Each aiming joint of a fire monitor is turned by a worm, by motor or by hand, and must stay put when both let go.

Positions run along the worm from the middle of its wheel.
- Wheel: bronze, 54 teeth, module 2, plain helical at 4.78 degrees, pressure angle 14.5 degrees, centre distance 66.2 mm.
- Bearings: two 6201 (12 × 32 × 10 mm), with inner faces at +50 and −50 mm.
- Drive: a spur gear of 10 mm bore from +78 to +91.5 mm, on a 3 × 3 × 10 mm key. A 10 mm shaft seal runs at +93 to +97 mm.
- A handwheel or coupling of 10 mm bore is fixed by a 3 mm cross pin at +113 mm.
- On the other end an M6 × 0.75 limit nut, 13 mm long, must travel 16 mm. The cover there closes at −102 mm.
- Torque is 2.4 N m, 4.3 at most, at 83 rpm. The joint loads the thread with up to 1.8 kN along the worm.
- Grease inside, spray outside; 600 a year.

Thread, bearing seats and seal track must run true to each other, so they are one piece. It is turned from stainless 420, hardened through to 50 HRC and ground on the seats and the seal's track. Hard steel on bronze suits the sliding mesh, and the stainless end can stand in spray.

The thread is single-start and right-handed, on a 24 mm pitch diameter, with a lead of 6.3 mm. Its 4.78 degrees hold by friction once the coefficient passes about 0.08, so no brake is needed.

The shaft steps down outward from the thread: 16 mm to the bearings' shoulders, 12 mm in the bearings, then 10 mm for gear, seal and handwheel. Everything slides on from its own end. Under the keyway 8.2 mm of the 10 mm end are left, where 4.3 N m gives about 40 MPa in shear.

The tail is threaded M6 × 0.75 from −64 to −100 mm, which leaves room for the nut's travel. The keyway and the 3 mm cross hole are milled and drilled before hardening.

The model, in CadQuery:

```python
"""Worm."""

import math
import cadquery as cq

WHEEL_MODULE = 2
WHEEL_PRESSURE = 14.5
WHEEL_BACKLASH = 0.14
WORM_D = 24
WORM_L = 38
WORM_SHAFT = 16
JOURNAL = 12
WORM_END = 124
TAIL_END = 100
TAIL_D = 6
LEAD_ANGLE = math.degrees(math.asin(WHEEL_MODULE / WORM_D))
WORM_LEAD = math.pi * WHEEL_MODULE / math.cos(math.radians(LEAD_ANGLE))
WORM_BEARING_Z = 50
WORM_BEARING_W = 10
GEAR_Z = 78
SHAFT_D = 10
HANDWHEEL_Z = 102
HANDWHEEL_PIN = 11


def profile(*corners):
    """Half section of a round piece. A corner is (diameter, z)."""
    return cq.Workplane("XZ").polyline([(d / 2, z) for d, z in corners]).close()


GEAR_KEY = (3, 10, 1.8)


def keyway(width, length, depth):
    return cq.Workplane("YZ").slot2D(length, width, 90).extrude(depth, both=True)


WORM_TIP, WORM_ROOT = WORM_D + 2 * WHEEL_MODULE, WORM_D - 2.5 * WHEEL_MODULE
BEARING_END = WORM_BEARING_Z + WORM_BEARING_W
GEAR_KEY_Z, WORM_PIN_Z = GEAR_Z + GEAR_KEY[1] / 2 + 1, HANDWHEEL_Z + HANDWHEEL_PIN
WORM_JOURNALS = ((JOURNAL, -BEARING_END - 1, -WORM_BEARING_Z), (JOURNAL, WORM_BEARING_Z, BEARING_END + 1), (SHAFT_D - 0.04, GEAR_Z, WORM_END))  # ground: both bearings' seats, and the end on which the shaft seal runs


def worm_blank(stock=0):
    half, tail, journal, end = WORM_L / 2, -BEARING_END - 1, JOURNAL + 2 * stock, WORM_JOURNALS[2][0] + 2 * stock
    return profile(
        (0, -TAIL_END), (TAIL_D - 2 * 0.5, -TAIL_END), (TAIL_D, -TAIL_END + 0.5),
        (TAIL_D, tail - 3), (TAIL_D - 1.2, tail - 3), (TAIL_D - 1.2, tail),
        (journal - 2 * 0.5, tail), (journal, tail + 0.5), (journal, -WORM_BEARING_Z), (WORM_SHAFT, -WORM_BEARING_Z),
        (WORM_SHAFT, -half - 3), (WORM_TIP, -half), (WORM_TIP, half), (WORM_SHAFT, half + 3),
        (WORM_SHAFT, WORM_BEARING_Z), (journal, WORM_BEARING_Z), (journal, BEARING_END + 0.4), (JOURNAL - 0.2, BEARING_END + 1),
        (JOURNAL - 0.2, GEAR_Z), (end, GEAR_Z), (end, WORM_END - 0.8), (end - 2 * 0.8, WORM_END), (0, WORM_END),
    )


def worm_gap(d):
    """Width of the worm's groove at a diameter."""
    return WORM_LEAD / 2 + WHEEL_BACKLASH / 2 + (d - WORM_D) * math.tan(math.radians(WHEEL_PRESSURE))


out = WORM_TIP + 1
path = cq.Wire.makeHelix(WORM_LEAD, WORM_LEAD, WORM_D / 2)
turn = profile(
    (WORM_ROOT, -worm_gap(WORM_ROOT) / 2), (out, -worm_gap(out) / 2),
    (out, worm_gap(out) / 2), (WORM_ROOT, worm_gap(WORM_ROOT) / 2),
).sweep(path, isFrenet=True)

worm = worm_blank().revolve(360, (0, 0), (0, 1))
for k in range(-4, 4):
    worm = worm.cut(turn.translate((0, 0, k * WORM_LEAD)))
worm = worm.cut(keyway(*GEAR_KEY).translate((SHAFT_D / 2, 0, GEAR_KEY_Z)))
pin_hole = cq.Workplane("XZ", origin=(0, 0, WORM_PIN_Z)).circle(1.5).extrude(SHAFT_D / 2 + 1, both=True)
worm = worm.cut(pin_hole)

result = worm
```
